We need the running rail for a trolley that carries brake drums through a hardness tester. Each 3,000 mm bed length has two; 40 a year.

Measure from the outer end. The rail lies on a flat steel pad with M10 threads on its centre line at 250, 750, 1,250, 1,750, 2,250, 2,750 and 2,950 mm, 15 mm deep. Wheels of 200 mm, with a flat tread of 50 mm, have their axles 150 mm above the pad. The worst wheel presses with 19 kN. On one side of the track, rollers also run along both flanks, in the top 15 mm, and a gear rack lies against the inner flank.

An end stop straddles the rail with 50.4 mm between its cheeks. Two M12 bolts pass through both, 18 and 56 mm from the end and 25 mm above the pad. It takes 4 kN along the rail, 100 mm above the tread. Expect abrasive dust.

The axle height and the stop's cheeks lead to a section 50 mm square. Bright-drawn C45 bar comes straight and to size, so tread and flanks need no machining; the rail is sawn to 3,000 mm and drilled.

Nothing may stand above the tread, so seven M10 countersunk screws go down from the top. Their heads, 22.4 mm across, leave 27.6 mm of tread. There the contact pressure is 0.418 × √(19,000 × 206,000/(27.6 × 100)) = 498 MPa, against 370 on the full width. Drawn C45 of this size has a yield strength of at least 360 MPa, so it starts to yield under a roller at about 1.67 × 360 = 600 MPa. Hardening would wear better, but it would bend a bar this long.

The stop's bolts pass through 13.5 mm cross holes at mid-height. The first screw is at 250 mm, well clear of them, and the last is 50 mm from the joint, to hold the ends level where wheels cross. The rail is painted, except on the tread and where rollers and rack touch the flanks.

The model, in CadQuery:

```python
"""Rail, drawn standing on its outer end: z runs along it from there, y points to the tread, and the origin is the middle of the end face, 25 mm above the pad."""

import cadquery as cq

SECTION_L = 3000
RAIL = 50
RAIL_HOLES, RAIL_JOINT_HOLE = range(250, SECTION_L, 500), 50  # a last screw holds each rail beside the splice
STOP_BOLTS = (18, 56)
CLEAR = {3: 3.4, 4: 4.5, 5: 5.5, 6: 6.6, 8: 9, 10: 11, 12: 13.5, 16: 17.5, 20: 22}
SUNK_HEAD = 2.24


def rail_screws():
    return [(z, 0) for z in (*RAIL_HOLES, SECTION_L - RAIL_JOINT_HOLE)]


rail = (
    cq.Workplane("XY")
    .box(RAIL, RAIL, SECTION_L, centered=(True, True, False))
    .copyWorkplane(cq.Workplane("ZX", origin=(0, RAIL / 2, 0)))
    .pushPoints(rail_screws())
    .cskHole(CLEAR[10], SUNK_HEAD * 10, 90)
    .copyWorkplane(cq.Workplane("YZ", origin=(RAIL / 2, 0, 0)))
    .pushPoints([(0, z) for z in STOP_BOLTS])
    .hole(CLEAR[12])
)

result = rail
```
